A keeper's control post needs a foot that is fixed to a venue's floor.

Datum: the middle of the post's front face, on the foot's top.
- The post is pine, 65 mm wide, and reaches 40 mm back.
- Behind it stands a plywood gusset, 22 mm thick, from 40 to 250 mm back.
- Across its front stands a plywood brace, 22 mm thick and 420 mm wide.
- Two cords are held by clips, each with a 4.8 mm screw that enters 17 mm. The screws are 130 mm to each side and 54 mm in front.
- The keeper may push with 150 N, 1.02 m above the floor. The complete post weighs about 6 kg.
- The floor may be drilled. The foot must lie flat on it, without heads to trip on.
- One is needed, for indoor use.

Weight alone cannot hold this post. On a 500 mm square, 59 N x 0.25 / 1.02 = 14 N at the top would tip it. So the foot is screwed down at its corners, with four holes on a 430 mm square. The 150 N push then pulls on each of two screws with 150 x 1.02 / (2 x 0.465) = 165 N.

The board is 22 mm plywood, routed, with corners rounded to 20 mm. It reaches 270 mm behind the post's face and 230 mm in front, so the gusset and the brace both stand fully on it.

Eight screws come up from below: two into the post, two into the gusset and four into the brace. Their holes are countersunk underneath, so the foot lies flat. The four floor holes are countersunk on top, so no head stands proud.

The clip screws get pilot holes 18 mm deep, which stop 4 mm short of the underside.

The part in CadQuery (millimetres):

```python
"""Control foot. Its underside lies on z = 0, so the brief's datum is at z = 22; y runs backward."""

import cadquery as cq

POST_T = 40
BASE_T = 22
BASE_CORNER = 20
GUSSET_L = 210
GUSSET_T = 22
GUSSET_SCREWS, POST_SCREWS = (60, 170), (-16, 16)
FRAME_SINK = (5.5, 10)
KEEPER_FOOT = (500, 500)
FLOOR_FIXINGS, FLOOR_SINK = (430, 430), (6.6, 12)  # for four countersunk screws 6 x 70 into the venue's floor, in 8 mm plugs where that is masonry
BRACE_FEET = (-180, -100, 100, 180)
CLAMP_AT, CLAMP_PILOT = (130, -42), (3.4, 18)  # a P-clip anchors each cord on the foot
P_CLIP_HX = 12.0  # from the bundle's axis to the screw

FOOT_SCREWS = [(x, POST_T / 2) for x in POST_SCREWS] + [(0, POST_T + y) for y in GUSSET_SCREWS]
KEEPER_FOOT_Y = POST_T + GUSSET_L + BASE_CORNER - KEEPER_FOOT[1] / 2
BRACE_SCREWS = [(x, -GUSSET_T / 2) for x in BRACE_FEET]
CLAMP_PILOTS = [(side * CLAMP_AT[0], CLAMP_AT[1] - P_CLIP_HX) for side in (-1, 1)]


def floor_board(size, centre, screws):
    # Its y = 0 lies under the posts' front faces
    return (
        cq.Workplane("XY")
        .center(*centre)
        .rect(*size)
        .extrude(BASE_T)
        .edges("|Z")
        .fillet(BASE_CORNER)
        .faces("<Z")
        .workplane(origin=(0, 0, 0))
        .pushPoints([(x, -y) for x, y in screws])
        .cskHole(*FRAME_SINK, 90)
    )


foot = (
    floor_board(KEEPER_FOOT, (0, KEEPER_FOOT_Y), FOOT_SCREWS + BRACE_SCREWS)
    .faces(">Z")
    .workplane(origin=(0, KEEPER_FOOT_Y, BASE_T))
    .rarray(*FLOOR_FIXINGS, 2, 2)
    .cskHole(*FLOOR_SINK, 90)
    .faces(">Z")
    .workplane(origin=(0, 0, BASE_T))
    .pushPoints(CLAMP_PILOTS)
    .hole(*CLAMP_PILOT)
)

result = foot
```
